Inside a chuck's steel sleeve sits the part that passes the hand's 8 N m to the nut and works the lock. Stations are from the chuck's rear face.

- **Sleeve:** bore 38.5, tapering from station 32 to a 1 mm front wall at 48. The wall has an 18.4 mm hole with twelve notches, 2.7 wide, 22 across. Six lugs, staked up from the bore once the part is in, hold it from behind at station 25.
- **Nut:** 33 across. Its collar, at 27.5 to 34 and 30.6 inside, has six 9.5 mm slots; those at 0, 120 and 240 degrees are free. The sleeve turns 20 degrees on the nut before driving it.
- **Spring on the nut:** two humps of 3 mm radius, reaching 17.8 mm out at ±60 degrees. The + one must click at both ends of the play; the - one must be pushed in 1.2 mm when locked.
- **Ratchet ring:** 26.2 across to 34, then a hub that narrows from 24.4 to 22.6 at 38 and ends 22.5 across at 45.
- **Nose cap:** 18 mm journal from 45, flange at 49.25.

100,000 a year, light and cheap.

So many small shapes in one light part point to a moulding. PA6 with 30 % glass is stiff enough and runs well on greased steel.

Twelve keys, 2.5 mm wide, sit in the sleeve's notches. At 10 mm radius 8 N m is about 800 N, and each key bears on roughly 1.5 mm², so 45 MPa. Four keys would see 134 MPa, too much for moist nylon. The keys are 1.1 mm high, so they, not the sleeve's 1 mm wall, run against the cap's flange.

Three ribs stand in the free slots and leave 20 degrees of play. Each takes 167 N on about 6.5 mm², some 26 MPa.

For the spring there are three pockets of 4.2 mm radius, two of them 20 degrees apart for the detent. A ramp beside the third spreads the 1.2 mm push over the whole play. Pockets and ribs open to the rear with 0.5 degrees of draft, so the core pulls straight out. The journal bore is 18.2 mm.

CAD program (build123d, mm):

```python
"""Cam liner, drawn unlocked. Its z runs from its rear face, at station 25, towards the nose; it locks clockwise, seen from the nose."""

from math import radians, tan
from build123d import *

END_PLAY, GAP = 0.15, 0.2  # along the axis; beside mouldings and pressings
DRAFT = 0.5
ROOT_R = 0.5
SLEEVE_D = 40.5
SLEEVE_END_Z = 49
SLEEVE_T = 1
NUT_D, NUT_Z, NUT_H = 33, 21.5, 6
COLLAR_BORE, COLLAR_H = 30.6, 6.5
LEDGE_BORE = 28
SLOTS, SLOT_W = 6, 9.5
NUT_FACE_Z = NUT_Z + NUT_H
RATCHET_HUB = 22.5
CAP_Z = 45
STRIP_T = 0.6
BEND_R = 2.4
FLAT = 0.7
HUMP_AT = 360 / SLOTS
FOOT_BEND = 40
RING_R, HUMP_R = (COLLAR_BORE - STRIP_T) / 2, BEND_R + STRIP_T / 2  # in the middle of the strip
CROWN = Vector(RING_R + HUMP_R, FLAT) + Vector(-2 * HUMP_R, FLAT).rotate(Axis.Z, -FOOT_BEND)  # a hump's centre, its foot on +x
CROWN_R = BEND_R + STRIP_T
LINER_Z, LINER_BORE = 25, NUT_D + GAP
LINER_CORNERS = [(38.1, 32.3), (37.2, 34.2), (36, 35.6), (31.8, 36.6), (25.4, 47.2)]  # diameter, station: just inside the sleeve
KEYS, KEY_W, KEY_D, KEY_H = 12, 2.5, 21.4, 1.1  # their ends run against the nose cap
LOCK = 20  # the sleeve's play on the nut, from unlocked to locked
RIB_D, CAM_R = COLLAR_BORE + 2 * GAP, 4.2  # the detent's pockets hold the locked sleeve with about 0.6 N m
POCKET_AT = CROWN.length + CROWN_R - CAM_R
JOURNAL_D = 18
CAP_D = 22.6
OUTWARD = (Align.MIN, Align.CENTER)

roof, hub, end = (z - LINER_Z for z in (NUT_FACE_Z + COLLAR_H + GAP, CAP_Z + END_PLAY, SLEEVE_END_Z - SLEEVE_T))
skirt, hub_corner = (SLEEVE_D - GAP) / 2 - SLEEVE_T, (RATCHET_HUB / 2 + ROOT_R, hub)
outside = [(d / 2, z - LINER_Z) for d, z in LINER_CORNERS]
with BuildSketch() as rib:  # what stays inside a slot of the nut through the sleeve's play
    Circle(LINER_BORE / 2 + GAP)
    for turn in (0, LOCK):
        Rectangle(SLEEVE_D, SLOT_W, rotation=turn, align=OUTWARD, mode=Mode.INTERSECT)
    Circle(RIB_D / 2, mode=Mode.SUBTRACT)
with BuildPart() as liner:
    with BuildSketch(Plane.XZ) as section:
        Polygon((0, 0), (skirt, 0), *outside, (CAP_D / 2, end), (0, end), (0, hub), hub_corner, (LEDGE_BORE / 2, roof), (0, roof), align=None)
        fillet([section.vertices().sort_by_distance(corner)[0] for corner in (outside[-2], hub_corner)], ROOT_R)
    revolve(axis=Axis.Z)
    with BuildSketch(Plane.XY.offset(end)), PolarLocations(0, KEYS // 2, angular_range=180):
        Rectangle(KEY_D, KEY_W)
    extrude(amount=KEY_H)
    Hole((JOURNAL_D + GAP) / 2)
    with BuildSketch() as cams:
        Circle(LINER_BORE / 2)
        with Locations(*[Rot(0, 0, angle) * Pos(POCKET_AT, 0) for angle in (-HUMP_AT, HUMP_AT, HUMP_AT + LOCK)]):
            Circle(CAM_R)  # the pawl's pocket and the detent's two
        with BuildLine():  # the cam hump's path: its ramp takes the whole of the sleeve's play
            ramp = Line(Vector(CROWN.length, 0).rotate(Axis.Z, -HUMP_AT), Vector(LINER_BORE / 2 - CROWN_R, 0).rotate(Axis.Z, LOCK - HUMP_AT))
        SlotCenterPoint(ramp @ 0.5, ramp @ 0, 2 * CROWN_R)
        fillet(cams.vertices().filter_by_position(Axis.Y, 0, LINER_BORE), ROOT_R)
        offset(amount=roof * tan(radians(DRAFT)))
    extrude(amount=roof, taper=DRAFT, mode=Mode.SUBTRACT)
    with BuildSketch(Plane.XY.offset(roof)), PolarLocations(0, SLOTS // 2):
        add(rib.sketch)
    extrude(amount=-COLLAR_H, taper=DRAFT)

result = liner.part
```
